In a robot vacuum the two side brushes must turn in opposite senses from one shaft. This part reverses the motion for one brush and passes it on to a belt. Heights are from its own underside.

Neighbours
- An acetal gear, 24 teeth, module 0.5, 12 mm away, teeth from 0 to 2.1 mm. Speed must stay the same, about 260 rpm.
- A round belt 1.5 mm thick, its middle at 3.5 mm. The brush's pulley has a pitch diameter of 19.2 mm, and the brush should turn at half speed.
- A fixed 2 mm steel pin to turn on. Its head, 3.8 mm across and 0.9 mm thick, begins at 3.9 mm.
- A fixed boss 0.2 mm below, flush with the gearbox's roof, which reaches under the teeth on the mate's side.
- A tank 5.8 mm up.

Load and number
- The brush takes 4 N·mm; the belt slips beyond its grip.
- 200,000 a year.

Equal speed at 12 mm centres fixes the teeth: 24 of module 0.5, like its mate. Half speed at the brush needs a pulley of 19.2 / 2 = 9.6 mm. Both go in one moulding, so nothing has to be keyed together.

The load is tiny. The brush's 4 N·mm becomes 2 N·mm here, or 0.33 N at the teeth. So the material is chosen for wear: nylon 6, against an acetal mate.

The belt lies in a round-bottomed groove between flanges 10.7 mm across. That undercut needs two slides in the mould. The top is at 5.1 mm, and a recess 5.4 mm wide and 1.4 mm deep sinks the pin's head below it, clear of the tank. The head then holds the gear down. With 0.2 mm under the head and 0.2 mm over the boss, it has 0.4 mm of play in all.

The bore is 2.2 mm, to run freely on the pin. A ring-shaped hollow in the underside leaves a small hub, 4.4 mm across, to rub on the boss. The toothed rim is flush with the hub, so on the mate's side it rubs on the gearbox's roof too. The gear weighs only 0.4 g, so that drag is about 0.01 N·mm, against the 2 N·mm it carries.

The model, in CadQuery:

```python
"""Idler gear. Its underside, from which the brief counts heights, lies at z = 32.6."""

import math
import cadquery as cq

RUNNING_BORE = 2.2
MODULE, PRESSURE_ANGLE, BACKLASH = 0.5, 20, 0.12
PULLEY_TEETH = 24
BELT_D = 1.5
BELT_Z = 36.1
SMALL_PULLEY_D = 9.6
PULLEY_GEAR_Z, PULLEY_Z, PULLEY_TOP_Z = 32.6, 34.5, 37.7


def polar(r, angle):
    return r * math.cos(math.radians(angle)), r * math.sin(math.radians(angle))


def turned(*points):
    """Revolves a profile of (radius, z) about the z axis."""
    return cq.Workplane("XZ").polyline(points).close().revolve(360, (0, 0, 0), (0, 1, 0))


def flank(teeth):
    """Radius and half angle of an involute tooth at its root, its base circle, its pitch circle and its tip."""
    pitch, alpha = MODULE * teeth / 2, math.radians(PRESSURE_ANGLE)
    base, root = pitch * math.cos(alpha), pitch - 1.25 * MODULE

    def half(r):
        angle = math.acos(min(base / r, 1))
        return math.degrees((math.pi * MODULE - BACKLASH) / (4 * pitch) + math.tan(alpha) - alpha - math.tan(angle) + angle)

    return [(r, half(r)) for r in (root, max(base, root + 0.05), pitch, pitch + MODULE)]


def spur(teeth, z0, z1):
    """A spur wheel from z0 to z1, with a tooth on +x."""
    rows = flank(teeth)
    wheel = cq.Workplane("XY", origin=(0, 0, z0))
    for k in range(teeth):
        rise, fall = ([polar(r, k * 360 / teeth + side * a) for r, a in rows] for side in (-1, 1))
        wheel = wheel.lineTo(*rise[0]) if k else wheel.moveTo(*rise[0])
        wheel = (
            wheel.lineTo(*rise[1])
            .threePointArc(rise[2], rise[3])
            .lineTo(*fall[3])
            .threePointArc(fall[2], fall[1])
            .lineTo(*fall[0])
        )
    return wheel.close().extrude(z1 - z0)


def belt_groove(d):
    """A round-bottomed groove for the belt, on pitch diameter d."""
    r, half = d / 2, 0.55 * BELT_D
    return (
        cq.Workplane("XZ")
        .moveTo(r + 2, BELT_Z - half - 0.2)
        .lineTo(r + 0.05, BELT_Z - half)
        .threePointArc((r - BELT_D / 2, BELT_Z), (r + 0.05, BELT_Z + half))
        .lineTo(r + 2, BELT_Z + half + 0.2)
        .close()
        .revolve(360, (0, 0, 0), (0, 1, 0))
    )


def pulley_gear():
    pulley = (
        cq.Workplane("XY", origin=(0, 0, PULLEY_Z))
        .circle((SMALL_PULLEY_D + 1.1) / 2)
        .extrude(PULLEY_TOP_Z - PULLEY_Z)
    )
    recess = turned((2.2, PULLEY_GEAR_Z), (2.3, PULLEY_GEAR_Z + 1), (4.2, PULLEY_GEAR_Z + 1), (4.3, PULLEY_GEAR_Z))
    return (
        spur(PULLEY_TEETH, PULLEY_GEAR_Z, PULLEY_Z + 0.2)
        .union(pulley)
        .cut(belt_groove(SMALL_PULLEY_D))
        .cut(recess)
    )


# The bore is counterbored from the top and has a lead-in at the underside.
gear = (
    pulley_gear()
    .faces(">Z")
    .workplane(origin=(0, 0, PULLEY_TOP_Z))
    .cboreHole(RUNNING_BORE, 5.4, 1.4)
    .edges(
        cq.selectors.BoxSelector(
            (-1.5, -1.5, PULLEY_GEAR_Z - 0.1), (1.5, 1.5, PULLEY_GEAR_Z + 0.1), boundingbox=True
        )
    )
    .chamfer(0.25)
)

result = gear
```
